Twelve of these stand 9 mm apart in a pipette's head. Each is an air cylinder that ends in a cone for a disposable tip. x counts up from the head's lower face.

The cone starts at x -13 with 4.75 mm across and widens 0.07 mm per mm for 10 mm. Tips seat 7 mm up with 0.04 mm of press, and may take 100 / 12 = 8.3 N to fit. A silicone sleeve, 0.5 mm thick, sits at x -9.6 to -6.2, 0.08 mm below the cone's surface, but for a bead near its lower end that stands 0.04 mm above it and presses on the tip. The mouth must take a filter 2.6 mm across and 2 mm long.

A 3 mm piston reaches down to x -2.9. Its O-ring, 3 x 1 mm, lies at x 16.5 and needs 12.5 % squeeze. A 4.8 mm support ring and a spring follow it.

The head offers 5.6 mm holes, a ledge at x 15 and a 6.8 mm cradle above. A cover ring at x 23.5 takes the tip's push. Ethanol gets on it. Quantity: 60,000 a year.

Seal, piston room and tip cone must line up, so they are one moulding, in PVDF because it stands ethanol.

The fit of the tip decides the cone. I estimate 22 N of grip per mm at 0.04 mm of press. Held over all 3.4 mm below the sleeve, a tip would need 3.4 x 22 x (0.15 friction + 0.035 slope) = 14 N, against 8.3 allowed. So only a land that ends 0.6 mm up keeps the full size. Above it the radius is eased by up to 0.06 mm. A groove 0.58 mm deep takes the sleeve.

The O-ring's seat is 4.75 mm: a gap of 0.875 mm squeezes the cord 12.5 %. The chamber widens from 3.2 to 3.56 mm so that its core draws out, and its floor at x -3 stays 0.1 mm below the piston.

The 6.6 mm cup stands on the ledge. Its rim, at x 23.2, meets the cover ring after 0.3 mm of lift.

Two core pins meet at the chamber floor. The lower slide also forms the cone's end, so no parting line crosses land or seat.

The model, in CadQuery:

```python
"""Cylinder. As it is, or with the cone's end wider, as its tool is cut."""

import cadquery as cq

CONE_X, CONE_D, CONE_TAPER, CONE_L, AIR_D, FILTER_D = -13, 4.75, 0.07, 10, 1.6, 2.6
BARREL_D = CONE_D + CONE_TAPER * CONE_L
CONE_LAND, CONE_RELIEF = 0.6, 0.06  # the tip wedges on a land at the cone's end, and the radius is eased from there to the sleeve
SLEEVE_X = -9.6
SLEEVE_L = 3.4
SLEEVE_DEPTH = 0.58
CUP_X, CUP_TOP, CUP_D, CUP_BORE = 15, 23.2, 6.6, 5  # seal housing
SEAT_X = 16.5
SEAT_D = 4.75
SEAT_L = 1.4


def turned(profile):
    """A round body from (place along the axis, radius) points."""
    return cq.Workplane("XY").polyline(profile).close().revolve(360, (0, 0, 0), (1, 0, 0))


def cone_r(x):
    return (CONE_D + CONE_TAPER * (x - CONE_X)) / 2


def chamber():
    """The cylinder's bore, the seal's seat with its lead-in, and the cup."""
    floor, step = CONE_X + CONE_L, SEAT_X + SEAT_L
    return turned([(floor, 0), (floor, 1.6), (SEAT_X, 1.78), (SEAT_X, SEAT_D / 2), (step, SEAT_D / 2), (step + 0.4, CUP_BORE / 2 - 0.04),
                   (CUP_TOP, CUP_BORE / 2 + 0.01), (CUP_TOP, 0)])


def sleeve_seat():
    """The floor of the sleeve's groove: it follows the cone, and its upper corner is filled."""
    low, high = SLEEVE_X, SLEEVE_X + SLEEVE_L
    return [(x, cone_r(x) - SLEEVE_DEPTH + rise) for x, rise in ((low, 0), (high - 0.4, 0), (high, 0.2))]


wider = 0

a, b, mouth = SLEEVE_X, SLEEVE_X + SLEEVE_L, FILTER_D / 2
end = [(x, cone_r(x) - relief + wider) for x, relief in ((CONE_X + 0.2, 0), (CONE_X + CONE_LAND, 0), (a, CONE_RELIEF))]

# its end is a tip cone 200, with a seat for a filter
body = turned([(CONE_X + 2.9, AIR_D / 2 + 0.07), (CONE_X + 2.4, mouth - 0.04), (CONE_X + 0.4, mouth), (CONE_X, mouth + 0.3),
               (CONE_X, CONE_D / 2 - 0.2), *end, *sleeve_seat(), (b, cone_r(b)),
               (CONE_X + CONE_L, BARREL_D / 2), (CUP_X, BARREL_D / 2), (CUP_X, CUP_D / 2), (CUP_TOP, CUP_D / 2), (CUP_TOP, AIR_D / 2),
               (CONE_X + CONE_L, AIR_D / 2)])

result = body.cut(chamber())
```
